One of these grips each end of a toothed belt inside an axis's slide and is drawn inward to tension it. Datum: the belt's pitch line and the clamp's outer end.

- The belt is 10 wide; its back lies at 0.38, its tooth tips at 0.95 on the other side.
- A toothed plate, 12.6 x 9.5, reaches from 0.25 to 2.3 on the tooth side. It must take the pull by form, be pressed on by an M3 x 4 grub screw, and lift 1 mm to let the belt in.
- An M3 x 10 button-head screw (head 5.7 x 1.65) lies 1.8 behind the pitch line and pulls inward from a post 25 from the datum end. A 2 mm hex driver reaches it from the outer end, along the belt's back.
- The way is 14.2 wide, from 4.77 behind to 4.73 in front, with a slot 7.9 wide to 6.9, whose round end lies 19.2 from the datum end. One long edge of the way's floor is rounded to 3; on the other side, the upright corner at the post is rounded to 2.4. The two sides are swapped at the belt's other end.

Pull 100 N; take-up 2 mm. Dry indoor use; 6,000 a year.

A chamber, a stop, a groove and a pocket in a piece 23 mm long would take many milling set-ups. Investment casting forms them all, and only the grub screw's thread is cut afterwards. Phosphor bronze casts well and slides on the way's floor without seizing.

The belt's back lies on a sole. Over it, a housing 15.5 mm long has a chamber 10.5 wide whose roof lets the plate lift 1 mm. At the mouth, a stop 2.7 mm long catches the plate over 1.1 x 9.5 mm, so 100 N press with about 10 MPa. A ridge gives the grub screw 3.2 mm of thread.

A 3.2 mm groove runs from end to end behind the belt, for the driver and the screw's shank. The screw is laid into a pocket, and its head pulls on a 3 mm fork. The body is 13.4 wide, 0.4 mm clear each side. It just misses the 2 mm of take-up: its 1.5 mm nose ends 1.9 mm from the way's side, where the 2.4 mm round at the post still stands out by 2.4 - √(2.4² - 0.5²) = 0.05 mm, which leaves 1.95 mm. The nose must be cut back to 2 mm; it then ends where the round does.

The part in build123d (millimetres):

```python
"""Clamp body, drawn upside down: y runs inward from the outer end, z from the belt's pitch line toward its back."""

from build123d import *

EDGE_R = 0.4
ROOM_R = 3
BELT_BACK = 0.38
CLAMP_L, CLAMP_W, CLAMP_SOLE, CLAMP_NOSE = 23, 13.4, 4.75, 1.5  # the sole slides on the way's floor
HOUSING_L, HOUSING_Z, RIDGE_W, RIDGE_Z = 15.5, -4.5, 6.4, -6.5  # the ridge holds the grub screw
CHAMBER_W, CHAMBER_Z, CHAMBER_R = 10.5, -3.3, 0.5  # the plate can lift 1, clear of the belt's teeth
STOP_L, STOP_Z, MOUTH_LEAD = 2.7, -1.2, 0.5  # the belt passes the stop, the plate butts against it
PLATE_L = 12.6
PLATE_Y = STOP_L + PLATE_L / 2
SCREW_D = 3
SCREW_Z = 1.8
KEY_WAY_W = 3.2  # a groove from end to end, for the screw's shank and for the 2 mm hex driver
FORK_L, HEAD_POCKET = 3, (6.8, 2.4)  # the screw is laid in; its head pulls on the fork
LOW = (Align.CENTER, Align.CENTER, Align.MIN)


def head_pocket():
    with BuildSketch() as pocket:
        with Locations((0, CLAMP_L - FORK_L)):
            RectangleRounded(*HEAD_POCKET, CHAMBER_R, align=(Align.CENTER, Align.MAX))
    return pocket.sketch


def clamp_casting():
    """The belt's back lies on the sole, and the plate goes into the housing from the inner end."""
    above, below = (Align.CENTER, Align.MIN), (Align.CENTER, Align.MAX)
    with BuildPart() as body:
        with BuildSketch(Plane.XZ) as sole:
            with Locations((0, BELT_BACK)):
                Rectangle(CLAMP_W, CLAMP_SOLE - BELT_BACK, align=above)
            fillet(sole.vertices().group_by(Axis.Y)[-1], ROOM_R)
        extrude(amount=-CLAMP_L)
        with BuildSketch():  # lead-in to the way; at 2 it would also clear the round corner at the post
            with GridLocations(CLAMP_W, 2 * CLAMP_L, 2, 2):
                RegularPolygon(CLAMP_NOSE, 4)
        extrude(amount=CLAMP_SOLE, mode=Mode.SUBTRACT)
        with BuildSketch(Plane.XZ) as housing:
            with Locations((0, BELT_BACK)):
                Rectangle(CLAMP_W, BELT_BACK - HOUSING_Z, align=below)
                Rectangle(RIDGE_W, BELT_BACK - RIDGE_Z, align=below)
            fillet(housing.vertices().filter_by_position(Axis.Y, RIDGE_Z, HOUSING_Z), EDGE_R)
        extrude(amount=-HOUSING_L)
        with BuildPart(mode=Mode.SUBTRACT) as chamber:
            with Locations((0, STOP_L, CHAMBER_Z)):
                Box(CHAMBER_W, CLAMP_L, BELT_BACK - CHAMBER_Z, align=(*above, Align.MIN))
            fillet(chamber.edges().group_by(Axis.Z)[0], CHAMBER_R)
        with BuildSketch(Plane.YZ):  # the mouth, flared for the belt's end
            Polygon((0, STOP_Z - MOUTH_LEAD), (MOUTH_LEAD, STOP_Z), (STOP_L, STOP_Z), (STOP_L, BELT_BACK), (MOUTH_LEAD, BELT_BACK), (0, BELT_BACK + MOUTH_LEAD), align=None)
        extrude(amount=CHAMBER_W / 2, both=True, mode=Mode.SUBTRACT)
        with BuildSketch(Plane.XZ):
            with Locations((0, SCREW_Z)):
                Circle(KEY_WAY_W / 2)
                Rectangle(KEY_WAY_W, SCREW_Z, align=below)
        extrude(amount=-CLAMP_L, mode=Mode.SUBTRACT)
        extrude(head_pocket(), amount=CLAMP_SOLE, mode=Mode.SUBTRACT)
    return body.part


with BuildPart() as body:
    add(clamp_casting())
    with Locations((0, PLATE_Y, RIDGE_Z)):
        Cylinder(SCREW_D / 2, CHAMBER_Z - RIDGE_Z, align=LOW, mode=Mode.SUBTRACT)

result = body.part
```
